Each folding arm of our drone is locked with a small cast lever, pulled by hand with up to 90 N, often with wet gloves. The lever needs a soft grip.

Measured from the lever's pivot pin, its straight part runs from 37 to 78 mm. There it is a channel 36 mm wide and 7 mm deep, with the open side toward the arm. A 12 mm magnet lies in the channel at 60 mm and must be felt by a switch inside the arm, so nothing magnetic may cover it. When the lever is shut, the arm's metal lies about 4.5 mm from the open side at 75 mm, and further away nearer the pin. The two must not knock together in flight.

Expect sun, crop chemicals and daily hosing. Quantity: 120,000 a year.

The lever has the same outline all along its grip, so the sleeve can be a plain length of rubber profile. EPDM stands weather and washing, and it doesn't disturb the magnet. It is extruded, cut to 33 mm, pushed over the lever's end and bonded.

The bore is 35 x 6.5 mm, smaller than the lever's 36 x 7 mm. Extruded rubber can't hold a close fit: even to a close tolerance, the width varies by about 0.8 mm either way and the height by 0.4 mm, so with a bore of the lever's own size many sleeves would be too loose to bond. This bore comes out at 35.8 x 6.9 mm at most, so every sleeve stretches over the lever and grips it while the adhesive sets. The rubber is about 2.5 mm thick at the edges and 2 mm on the outer side.

The side toward the arm is thicker, 5.1 mm. It has to be more than the 4.5 mm gap, because an extruded wall this thick varies by about 0.35 mm either way: if it only matched the gap, some sleeves would stand that far off the arm and could tap on it. At 5.1 mm even the thinnest is 4.75 mm, so the shut lever always comes to rest on rubber, which is squeezed by 0.95 mm at most. This side also closes the open channel over the magnet. The sleeve runs from 42 to 75 mm, leaving the last 3 mm of the lever bare.

The part in build123d (millimetres):

```python
"""Handle sleeve."""

from math import radians, sin, tan
from build123d import *

HANDLE_L = 78


def poly(points, r=0):
    """A flat outline. A corner is rounded by r, or by a third number of its own."""
    return Face(rounded_path(points, r, closed=True))


def rounded_path(points, r, closed=False):
    corners, stops = [Vector(p[0], p[1]) for p in points], []
    for k, here in enumerate(corners):
        radius = points[k][2] if len(points[k]) > 2 else r
        if not radius or not closed and k in (0, len(corners) - 1):
            stops.append((here, None, here))
            continue
        back, on = (corners[k - 1] - here).normalized(), (corners[(k + 1) % len(corners)] - here).normalized()
        half = radians(back.get_angle(on)) / 2
        stops.append((here + back * radius / tan(half), here + (back + on).normalized() * radius * (1 / sin(half) - 1), here + on * radius / tan(half)))
    edges = []
    for k, stop in enumerate(stops):
        if stop[1] is not None:
            edges.append(Edge.make_three_point_arc(*stop))
        following = stops[(k + 1) % len(stops)][0]
        if (closed or k < len(stops) - 1) and (following - stop[2]).length > 1e-6:
            edges.append(Edge.make_line(stop[2], following))
    return Wire(edges)


def rect(x0, x1, y0, y1, r=0):
    return poly([(x0, y0), (x1, y0), (x1, y1), (x0, y1)], r)


def prism(face, z0, z1, draft=0, on=Plane.XY):
    """The sketch drawn at z0 and extruded to z1, narrowing by the draft."""
    solid = Solid.extrude(face.moved(Pos(0, 0, z0)), (0, 0, z1 - z0))
    if draft:
        walls = [f for f in solid.faces() if abs(f.normal_at().Z) < 0.5]
        solid = solid.draft(walls, Plane((0, 0, z0), z_dir=(0, 0, z1 - z0)), draft)
    return solid.moved(on.location)


def pad(faces, z0, z1, draft=0, on=Plane.XY, mode=Mode.ADD):
    add([prism(face, z0, z1, draft, on) for face in (faces if isinstance(faces, list) else [faces])], mode=mode)


SLEEVE_X = (42, HANDLE_L - 3)


def sleeve_section():
    """As extruded: the bore is smaller than the 36 x 7 lever, and stretches over it."""
    return rect(-8.5, 5.1, -20, 20, 2) - rect(-6.5, 0, -17.5, 17.5)


with BuildPart() as sleeve:
    pad(sleeve_section(), *SLEEVE_X, 0, Plane.YZ)

result = sleeve.part
```
